At three places in a robot's levelling linkage, a rod end is screwed to a 15.88 mm steel plate by an M20 screw. The plate is too thin for the thread. Design the piece that carries it.

Datum: the face that the rod end's ball bears on. The ball is 25 mm wide, and the screw reaches at least 20 mm past it. Depending on the place, the plate starts level with the datum face or up to 6.9 mm behind it. The plates have round eyes of 60 mm, and we cut their holes to suit your part. At one place, where the plate starts 6.9 mm behind the datum face, the screw comes from behind, and its head bears on the back of your part. A nut in front of the ball clamps it there.

The rod loads the screw sideways with up to 3.6 kN, 12.5 mm in front of the face, and the load reverses. Make one part for all three places: 360 a year.

The thread needs about its own diameter in steel, and the plate offers 15.88 mm. A boss 20.5 mm long gives the M20 screw all of its 20 mm. It is turned from S235 bar, which welds to the plate without trouble.

An outside diameter of 35 mm leaves 7.5 mm of wall round the thread. In a 60 mm eye it also leaves 12.5 mm of plate all round for the weld.

Both ends are flat and alike. The ball bears on one, and at one place a screw head bears on the other. The edges have 0.5 mm chamfers.

That head sets the outside diameter. The plate's back lies 6.9 + 15.88 = 22.8 mm behind the datum face there, so the boss ends 2.3 mm inside the plate, and the head has to enter the plate's hole. It can measure 30.3 mm over its knurl. A hole cut for a 30 mm boss would be too tight for it, while one for 35 mm leaves it over 2 mm all round. To keep that room free, the boss is welded from the front only at this place.

The screw's thread may also stop three pitches, 7.5 mm, short of the head, which then couldn't reach the back of a boss that is threaded right through. So at this place the boss is counterbored from behind after tapping, to 23 mm and 8 mm deep. That leaves 12.5 mm of thread, which is enough here because the nut does the clamping.

It is drilled and tapped only after welding. A thread cut earlier would be pulled out of round by the heat, and its direction would follow the weld.

The part in build123d (millimetres):

```python
"""Crank boss."""

from functools import cache
from build123d import *

UP, DOWN = (Align.CENTER, Align.CENTER, Align.MIN), (Align.CENTER, Align.CENTER, Align.MAX)
CUT = Mode.SUBTRACT
LEAD_IN = 0.5
PITCH = {3: 0.5, 4: 0.7, 5: 0.8, 6: 1, 8: 1.25, 10: 1.5, 12: 1.75, 16: 2, 20: 2.5, 24: 3}
CORE = {3: 2.5, 4: 3.3, 5: 4.2, 6: 5, 8: 6.8, 10: 8.5, 12: 10.2, 16: 14, 20: 17.5, 24: 21}
CRANK_BOSS = (35, 20.5)  # a screw's head enters the plate's hole behind it
NECK_RELIEF = (23, 8)  # for the unthreaded neck of a screw that comes from behind


def tapped(size, depth=None):
    if depth is None:
        Hole(size / 2)
    else:
        Cylinder(size / 2, depth, align=DOWN, mode=CUT)
        Cylinder(CORE[size] / 2, depth + 3 * PITCH[size], align=DOWN, mode=CUT)


@cache
def make_crank_boss(from_behind=False):
    """Welded in; gives a rod end's M20 screw its full length of thread. Where the screw comes from behind, the back is relieved after tapping."""
    with BuildPart() as part:
        Cylinder(CRANK_BOSS[0] / 2, CRANK_BOSS[1], align=UP)
        chamfer(part.edges().filter_by(GeomType.CIRCLE), LEAD_IN)
        tapped(20)
        if from_behind:
            with Locations((0, 0, CRANK_BOSS[1])):
                Cylinder(NECK_RELIEF[0] / 2, NECK_RELIEF[1], align=DOWN, mode=CUT)
    return part.part


result = make_crank_boss()
```
